- Passes a robot joint's torque from its output bearing to the next link: 87 N m rated, 204 N m peak.
- Datum: the middle of the seam between the links, plus toward the driven one.
- Bearing: inner ring's face at +13 mm, eight M6 on 42 mm, and a 24 mm collar 4 mm high in the middle. Its fixed outer ring is 85 mm across, and its face lies 1 mm lower, at +12 mm.
- Fixed screw heads on a 93 mm circle reach up to -4 mm. The fixed link's mouth round them is 101 mm wide, and a felt ring lies on the hub in the seam.
- Driven link: 100 mm H7 bore with a stop at +13 mm, then a room of 93 mm up to +20.5 mm. There two lugs, 60 mm apart, hold the dowels; between them the link is hollow, with room for the M6 heads. Two 6 mm dowels on a 72 mm circle reach down to +15.5 mm. Five M4 screws come in radially at +7 mm.
- The link must come off for repair and go back true.
- Needed: 1,000 a year.

The link has to seat close to the seam, but the bearing's face lies 13 mm beyond it. The hub is therefore a cup turned over the bearing: a 7 mm plate on the inner ring, and a skirt that comes back to -3 mm, just above the fixed screw heads. The skirt is 86 mm inside, for 0.5 mm round the fixed ring, and 99.98 outside.

That spigot alone centres the link. The dowels stand in radial slots, 6.05 mm wide and 1 mm longer, so they clock the link and take the torque without fighting the spigot. At peak each carries 204 / 0.072 = 2.8 kN on about 3.4 mm of full contact, some 140 MPa. That is why I choose 7075 and not a softer alloy.

The slots' mouths are chamfered, so the dowels find them blind. The radial threads go right through the 7 mm skirt; their screws only keep the link on. It is turned from bar, then drilled and slotted.

CAD program (CadQuery, mm):

```python
"""Output hub 25."""

import math
import cadquery as cq

DOWEL = 6
CLEARANCE = {2.5: 2.9, 3: 3.4, 4: 4.5, 5: 5.5, 6: 6.6}
BOND = 0.05
SNUG = 0.02
RADIAL_N, RADIAL_START = 5, 270  # screws through a link into its hub
SLOT_W, SLOT_TRAVEL, SLOT_EDGE = DOWEL + BOND, 1, 0.5  # the dowels' radial slots in the hub; retaining compound fills the play across them

hub = 100  # spigot for the next link, and the gear ring's flange
front = 13  # z of the output face
hub_t = 7
rim = 13  # z where the next link stops on the hub
radial = (4, 7)  # thread, z
dowel_pcd = 72
bearing = (20, 60, 85, 18)  # crossed rollers: bore, race, outside, width
hub_screws = (6, 8, 42, 16)  # thread, count, pitch circle, screw length
z_hub = front + hub_t


def eased(corners):
    """An outline in which each corner (u, v, c) is chamfered by c."""
    points = []
    for before, corner, after in zip(corners[-1:] + corners[:-1], corners, corners[1:] + corners[:1]):
        if len(corner) == 2:
            points.append(corner)
        else:
            for other in (before, after):
                share = corner[2] / math.dist(other[:2], corner[:2])
                points.append(tuple(corner[i] + (other[i] - corner[i]) * share for i in (0, 1)))
    return points


bore, spigot, recess = bearing[0] / 2 + 2, (hub - SNUG) / 2, bearing[2] / 2 + 0.5
hub_profile = [
    (bore, z_hub, 1),
    (recess + 3, z_hub, 4.5),
    (recess + 3, rim),
    (spigot, rim, 0.8),
    (spigot, -3, 0.5),
    (recess, -3, 0.5),
    (recess, front),
    (bore, front, 0.3),
]

part = (
    cq.Workplane("XZ")
    .polyline(eased(hub_profile))
    .close()
    .revolve(360, (0, 0, 0), (0, 1, 0))
    .faces(">Z")
    .workplane(origin=(0, 0, 0))
    .polarArray(hub_screws[2] / 2, 0, 360, hub_screws[1])
    .hole(CLEARANCE[hub_screws[0]])
)

# the spigot centres the link; the dowels clock it and take the torque
part = (
    part.faces(">Z")
    .workplane(origin=(0, 0, 0))
    .pushPoints([(dowel_pcd / 2, 0), (-dowel_pcd / 2, 0)])
    .slot2D(SLOT_TRAVEL + SLOT_W, SLOT_W)
    .cutBlind(-hub_t)
    .faces(">Z")
    .edges()
    .filter(lambda e: abs(abs(e.Center().x) - dowel_pcd / 2) < SLOT_W)
    .chamfer(SLOT_EDGE)
)

radial_hole = (
    cq.Workplane("XZ", origin=(0, 0, radial[1]))
    .workplane(offset=hub / 2 - 10)
    .circle(radial[0] / 2)
    .extrude(10)
    .rotate((0, 0, 0), (0, 0, 1), RADIAL_START - 270)
)
for k in range(RADIAL_N):
    part = part.cut(radial_hole.rotate((0, 0, 0), (0, 0, 1), 360 * k / RADIAL_N))

result = part
```
